A fan that runs at 1,000 to 2,500 rpm hangs under this plate, which itself hangs on four springs. 3,000 a year.

Datum: the fan's axis at the plate's underside, x right, y rear, in mm.
- Fan: 1.9 kg, flat face of 72 across, four M4 on a 58 circle, on the diagonals. A 5.5 mm cable leaves its centre upward.
- Spring posts: four on a radius of 125, on the diagonals, each with a 7.1 shank.
- The springs, 1.1 N/mm each, are set for 3.2 kg in all, of which fittings take about 0.1.
- The spinning fan must have no resonance between 17 and 42 Hz.
- Pillars 12 across flats stand on the axes at radius 140. A 20 mm conduit passes at (−132, 26). A guard surrounds all at radius 170.
- A connector's clip hangs from above at (−58, 38), down to 3.5 above the datum. The plate may rise by 1.2.

The springs leave about 1.2 kg for the plate, and that weight is best spent on breadth. A spinning rotor drives the rocking resonance up, and inertia far from the axis holds it down. A square of 232 mm in 3 mm galvanised steel weighs 1.23 kg. With it I estimate the highest resonance at 14.5 Hz, below the 17 Hz limit but close enough to need a test.

The square fits the room: its sides stay 6 mm from the conduit and about 17 mm from the pillars. The 20 mm corner radius keeps its corners 14 mm inside the guard.

The plate is laser-cut and stays flat. It has four 4.5 mm holes for the motor's screws, four of 7.1 mm into which the posts are pressed, and one of 32 mm for the cable. The connector's clip would be hit when the plate rises, so a 13 mm hole makes room for it.

The part in CadQuery (millimetres):

```python
"""Motor plate. Its breadth gives the inertia that keeps the impeller's whirl under the lowest speed."""

import math
import cadquery as cq

DIAGONALS = (45, 135, 225, 315)
STANDOFF_HOLE = {3: 4.2, 4: 7.1, 5: 7.1}  # self-clinching standoffs
CLEAR = {3: 3.4, 4: 4.5, 5: 5.5}
MOTOR_PLATE_W = 232
MOTOR_PLATE_T = 3
MOUNT_R = 125
MOTOR_PCD = 58
FAN_PLUG_AT = (-58, 38)
FAN_PLUG_HOLE = 6.5


def polar(radius, angle):
    return radius * math.cos(math.radians(angle)), radius * math.sin(math.radians(angle))


def around(radius, angles):
    return [polar(radius, angle) for angle in angles]


plate = (
    cq.Workplane("XY")
    .rect(MOTOR_PLATE_W, MOTOR_PLATE_W)
    .extrude(MOTOR_PLATE_T)
    .edges("|Z")
    .fillet(20)
)
holes = (
    cq.Workplane("XY")
    .circle(16)
    .pushPoints([FAN_PLUG_AT])  # room for the plug's clip
    .circle(FAN_PLUG_HOLE)
    .pushPoints(around(MOTOR_PCD / 2, DIAGONALS))
    .circle(CLEAR[4] / 2)
    .pushPoints(around(MOUNT_R, DIAGONALS))
    .circle(STANDOFF_HOLE[5] / 2)
    .extrude(MOTOR_PLATE_T)
)

result = plate.cut(holes)
```
